- The right outer side of a laboratory cabinet: a door over moving weights and wiring.
- Datum: cabinet's back face and floor. Its outer face lies 686.5 mm from the centreline.
- Two hinges with vertical pins, 250 and 1,220 up, 4.5 behind the back face and 46.5 inboard of the outer face.
- In front, a steel lip behind the panel has M5 nuts at 697 forward, 160 up, and at 494 forward, 1,308 up. The upper one is a spare.
- A corner post bounds the front: 742 forward at the floor, leaning back 10°. Its foot's heel is 712 forward and 19 up, and its edge rises forward at 32°.
- A 48 mm cable passage comes through at 130 forward, 114 up.
- The inner wall is 69 inboard of the outer face; a weight channel comes within 10 of the panel's inner face.
- The cabinet's top edge is 1,470 up. At that height the header in front begins 487 forward.
- The weight's rope pulley, 70 across, turns behind the top front corner: its axis is 474 forward, 1,415 up.
- 2,000 a year.

It is a large, dry, visible cover with no load but its own weight, so it is 1.2 mm DC01, laser cut, bent on a long brake and powder coated. It weighs about 9 kg.

A flat sheet 1,468 mm high would flap, so three edges are folded inward. The back flange is 42 mm deep and brings the hinge leaves to their pins. The top flange is 68 mm deep, reaches the inner wall and runs right up to the front edge. The header begins 8 mm ahead of that edge, and a gap of 8 mm keeps fingers out. A flange that stopped 35 mm short would leave a hole 43 mm long over the rope pulley, and fingers could enter it. The bottom one is 14 mm. The front edge stays flat, because it lies on the cabinet's lip. Two M5 screws hold it there through 6.5 mm holes; the upper one uses the spare nut. Both come out before the door opens. The lower one alone would be too few, because the sheet twists. With a shear modulus of 80,000 N/mm² and a torsion constant of 370 mm⁴, the first newton of pull at the top front corner would then spring it out by 480² x 1,310 / (80,000 x 370) = 10 mm, beside the moving rope and weight. Above the upper screw only 162 mm of sheet is left to twist. It is narrower there, with a torsion constant of 310 mm⁴, and the same newton moves the corner by 480² x 162 / (80,000 x 310) = 1.5 mm.

The front follows the leaning post with a 4 mm gap. At the bottom it is cut along the foot's 32 degree slant, then drops straight at 709 mm, 3 mm behind the foot's heel. The lower edge is 2 mm off the floor, so the door doesn't scrape there. The slant lies 4 mm above the foot's edge, square to it, for the same gap as at the post; its corner at 709 mm is 21.7 mm up. On the foot's own line the two edges would touch for 24 mm, and the coating takes up room as well, so the door would rub. A 48 mm hole matches the cable passage.

The part in build123d (millimetres):

```python
"""Right panel."""

from math import cos, radians, tan
from build123d import *

RIGHT, LEFT = SIDES = 1, -1
T = 1.5
SKIN = 1.2
PLATE = 3
HEIGHT = 1470
INNER, SIDE = 616, 686.5  # half widths: work area, side panels
WALL = INNER + T
LEAN, TOE = 10, -742  # the liner's front plane, and where it meets the floor
CHIN, NOTCH = 32, (-709, 17)  # the slant under the posts, and where it would meet the side panel's lower front edge
PANEL_GAP, PANEL_LIFT, PANEL_SCREW_N, PANEL_SCREW_S = 4, 2, -17, (165, 1331)
HINGE_U = 640
PORT_AT = (-130, 114)
PORT_D = 48
BAFFLE_X = -75
DIFFUSER_FORE = (-568, 760)
SHELF_Z = 850
BEAM_Z = 799
SUPPLY, SUPPLY_X, RETAINER_REACH = (457, 1219, 78), -285, 18
TOWER_Y = (-130, 490)
BLOWER_AT = (-150, -350, 1225)
SCROLL_W = 160
THROAT = (-190, -20)
MOUNT_PCD = 270
SCROLL_LOW = -200
BLOWER_BEAM_Y = -480
COVER_S = (839, 1473)
COVER_N = 2
COVER_SCREW_U, COVER_SCREW_S, COVER_ROW, STOP_U = 628, range(910, 1411, 125), range(-576, 577, 128), 64
UP, DOWN, FORE, AFT = (0, 0, 1), (0, 0, -1), (-1, 0, 0), (1, 0, 0)
FRONT = Plane((TOE, 0, 0), x_dir=(0, -1, 0), z_dir=(-1, 0, tan(radians(LEAN))))
BLOWER = Plane(BLOWER_AT, x_dir=(0, -1, 0), z_dir=FORE).location


def xz(s, n=0):
    point = FRONT.from_local_coords((0, s, n))
    return point.X, point.Z


def at_height(z, n=0):
    return TOE + z * tan(radians(LEAN)) - n / cos(radians(LEAN)), z


def at_chin(n, corner=NOTCH):
    rise = tan(radians(CHIN))
    return at_height((corner[1] + (corner[0] - at_height(0, n)[0]) * rise) / (1 + rise * tan(radians(LEAN))), n)


def seat(point, way=UP):
    return Plane(point, z_dir=way).location


def on_front(u, s, n=0):
    return FRONT.location * Pos(u, s, n)


def on_side(side, x, z, u=WALL):
    """A place on a side wall, its z pointing out of the cabinet."""
    return Plane((x, -side * u, z), x_dir=AFT, z_dir=(0, -side, 0)).location


MOUNT_HOLES = list(PolarLocations(MOUNT_PCD / 2, 4, 45))
SCROLL_SCREW_X = [BLOWER_AT[0] - SCROLL_W / 2 + k * (SCROLL_W / 2 + 16) for k in SIDES]
LOCK_M5 = 0.6
M5_SEATS = {
    "right panel": (SKIN + LOCK_M5, [on_side(RIGHT, *xz(s, PANEL_SCREW_N), SIDE - SKIN) for s in PANEL_SCREW_S]),
    "left panel": (SKIN + LOCK_M5, [on_side(LEFT, *xz(s, PANEL_SCREW_N), SIDE - SKIN) for s in PANEL_SCREW_S]),
    "cover right": (COVER_N + T, [on_front(COVER_SCREW_U, s) for s in COVER_SCREW_S]),
    "cover left": (COVER_N + T, [on_front(-COVER_SCREW_U, s) for s in COVER_SCREW_S]),
    "cover foot": (COVER_N + T, [on_front(u, COVER_S[0] + 10) for u in COVER_ROW]),
    "cover head": (COVER_N + T, [on_front(u, COVER_S[1] - 10) for u in COVER_ROW if abs(u) != STOP_U]),
    "retainer": (T, [seat((SUPPLY_X - SUPPLY[0] / 2 - RETAINER_REACH, y, SHELF_Z)) for y in (-450, 0, 450)]),
    "diffuser front": (SKIN, [seat((DIFFUSER_FORE[0] - 14, k * 400, BEAM_Z), DOWN) for k in SIDES]),
    "diffuser rear": (SKIN, [seat((BAFFLE_X, k * 400, 686), FORE) for k in SIDES]),
    "scroll": (T + LOCK_M5, [seat((x, TOWER_Y[0], BLOWER_AT[2] + z), (0, -1, 0)) for x in SCROLL_SCREW_X for z in (THROAT[0] + 20, THROAT[1] - 20)]),
    "scroll foot": (T + LOCK_M5, [seat((x, BLOWER_BEAM_Y + k * 15, BLOWER_AT[2] + SCROLL_LOW)) for x in SCROLL_SCREW_X for k in SIDES]),
    "mount": (PLATE + LOCK_M5, [BLOWER * Pos(0, 0, SCROLL_W + T) * p for p in MOUNT_HOLES]),
    "stop": (COVER_N + T + PLATE, [on_front(k * STOP_U, COVER_S[1] - 10) for k in SIDES]),
}


def m5(*keys):
    return [place for key in keys for place in M5_SEATS[key][1]]


def bent(plane, length, t, *points):
    """Bent sheet that lies to the left of the points. A third number is a bend's inside radius, if that isn't t."""
    near = [Vector(p[0], p[1]) for p in points]
    lefts = [Vector(a.Y - b.Y, b.X - a.X).normalized() for a, b in zip(near, near[1:])]
    far = [p + (a + b) * t / (1 + a.dot(b)) for p, a, b in zip(near, lefts[:1] + lefts, lefts + lefts[-1:])]
    bends = [((*p, t)[2], a.cross(b).Z > 0) for p, a, b in zip(points[1:], lefts, lefts[1:])]
    with BuildSketch(plane) as section:
        with BuildLine():
            FilletPolyline(near, radius=[r + t if outside else r for r, outside in bends])
            FilletPolyline(far, radius=[r if outside else r + t for r, outside in bends])
            Line(near[0], far[0])
            Line(near[-1], far[-1])
        make_face()
    extrude(section.sketch, length, dir=plane.z_dir)


def plate(plane, t, *corners, mode=Mode.ADD):
    with BuildSketch(plane) as outline:
        Polygon(*corners, align=None)
    extrude(outline.sketch, t, dir=plane.z_dir, mode=mode)


def flange(plane, t, a, b, height, lip=0, trim=None, relief=0, radius=None):
    """Folds the edge a-b of a plate (counter-clockwise) up, or down for a negative height; a positive lip points outward."""
    a, b = plane.from_local_coords(a), plane.from_local_coords(b)
    way, length, r = (a - b).normalized(), (a - b).length, radius or t
    start, end = trim or (2 * t + 0.2,) * 2
    section = Plane(b, x_dir=plane.z_dir.cross(way), z_dir=way)
    plate(section.offset(-relief), length + 2 * relief, *rectangle(-r - t, 0, 0, t), mode=Mode.SUBTRACT)
    legs = [(0 if height > 0 else -t, y, r) for y in (0, height)]
    bent(section.offset(end), length - start - end, t, (-r - 2 * t, 0), *legs, *([(lip, height)] if lip else []))


def rectangle(x0, y0, x1, y1):
    return [(x0, y0), (x1, y0), (x1, y1), (x0, y1)]


def holes(d, places, reach=6):
    with Locations(*places):
        Cylinder(d / 2, 2 * reach, mode=Mode.SUBTRACT)


def handed(part, side):
    return part if side == RIGHT else part.mirror(Plane.XZ)


side = RIGHT

face = Plane.XZ.offset(SIDE - SKIN)
top, low = at_height(HEIGHT, -PANEL_GAP), (NOTCH[0], PANEL_LIFT)
notch = NOTCH[0], NOTCH[1] + PANEL_GAP / cos(radians(CHIN))  # keeps the slant clear of the foot
with BuildPart() as panel:
    plate(face, SKIN, (0, PANEL_LIFT), (0, HEIGHT), top, at_chin(-PANEL_GAP, notch), notch, low)
    flange(face, SKIN, (0, PANEL_LIFT), (0, HEIGHT), HINGE_U + 3 + SKIN - SIDE)
    flange(face, SKIN, (0, HEIGHT), top, WALL + SKIN - SIDE, trim=(2.6, 0), relief=1)  # up to the front edge: it keeps fingers off the pulley
    flange(face, SKIN, low, (0, PANEL_LIFT), -14, trim=(30, 2.6))
    holes(6.5, m5("right panel"))
    if side == RIGHT:
        holes(PORT_D, [on_side(RIGHT, *PORT_AT, SIDE)])

result = handed(panel.part, side)
```
